Robot track beds arrive in lengths and are joined on site. Please design the piece that ties two beam ends together on their outer web: four per track, 1,600 a year.

The beams are hollow steel sections, 180 mm high with a 10 mm wall, closed inside, so nobody can reach behind the web. Take the joint line at mid-height as datum. The web is flat from −70 to +70 mm. Above +48 mm a roller of the carriage passes 9 mm from the web; lower down, 39 mm is free.

The rails bridge the joint and carry most of the 40 kN wheel load. Allow 10 kN up or down at each joint piece. The fitter must be able to shift the beams by about half a millimetre before tightening.

A flat plate does this: S235, 12 mm thick, 270 x 100 mm, laser cut with its holes. At the joint line 10 kN over 1,200 mm² is only 8 MPa.

The web can't be reached from behind, so M16 screws go into threads in the beam's wall. Each beam end gets four, in two rows 54 mm apart and at 70 mm pitch, because a single row would resist tilting poorly. The load acts 70 mm from each group's middle, which puts about 6 kN on the worst screw. Friction holds that from roughly 45 kN of preload, which a 10 mm thread can bear.

The holes are 17.5 mm, so the beams can shift by 0.75 mm each way. Mounted 18 mm below mid-height, the plate ends at +32 mm, 16 below the roller. At mid-height the 12 mm plate would be struck.

The part in CadQuery (millimetres):

```python
"""Splice plate. The origin is the middle of the face that lies on the web: on the joint line, 18 mm below the beams' mid-height. Z points away from the web."""

import cadquery as cq

CLEARANCE = {3: 3.4, 4: 4.5, 5: 5.5, 6: 6.6, 8: 9, 10: 11, 12: 13.5, 16: 17.5, 20: 22, 24: 26}


def row(count, pitch, y=0):
    return tuple(((k - (count - 1) / 2) * pitch, y) for k in range(count))


SPLICE = (270, 100, 12)
SPLICE_HOLES = row(4, 70, 27) + row(4, 70, -27)

result = (
    cq.Workplane("XY")
    .box(*SPLICE, centered=(True, True, False))
    .faces(">Z")
    .workplane(origin=(0, 0, 0))
    .pushPoints(SPLICE_HOLES)
    .hole(CLEARANCE[16])
)
```
